Small electronic units on a multirotor aircraft have to be stuck in place without hard contact. One pad should serve both kinds.

- Six speed controllers, 39 x 23 x 8 mm with edges rounded to 2.5 mm, each under a beam at least 20 mm wide. The beam's underside is open: two rails about 2 mm wide along its edges, joined by 1.1 mm ribs. A cable tie also holds each controller.
- One radio receiver, 38 x 20 x 9 mm and 7 g, with five plugs of 0.4 g each in one end, hanging under a flat metal plate with nothing else to hold it.
- A hard landing gives 237 m/s².
- The pad must not stick out past any of these.
- 21,000 a year.

Double-sided foam tape sticks both faces at once and yields over ribs and rounded edges. Die cutting suits a flat pad at 21,000 a year.

The receiver is the smaller unit and limits the outline, so the pad is 36 x 19 mm and stays inside it all round. The same width stays within the beam and still laps each rail by a little over 1 mm. That is a narrow bond, and the controllers depend on their ties as well.

The receiver has only the tape. With its plugs it weighs 9 g, so in a landing it pulls with 0.009 x 237 = 2.1 N on about 680 mm², or 3.1 kPa, which is light for foam tape. The foam is 1 mm thick. Corners rounded to 2 mm are less likely to peel.

The part in build123d (millimetres):

```python
"""Tape pad."""

from build123d import *

TAPE_L, TAPE_W, TAPE_T = 36, 19, 1
SOFT_CORNER = 2
length = TAPE_L
width = TAPE_W
thick = TAPE_T

with BuildPart() as pad:
    with BuildSketch():
        RectangleRounded(length, width, SOFT_CORNER)
    extrude(amount=thick)

result = pad.part
```
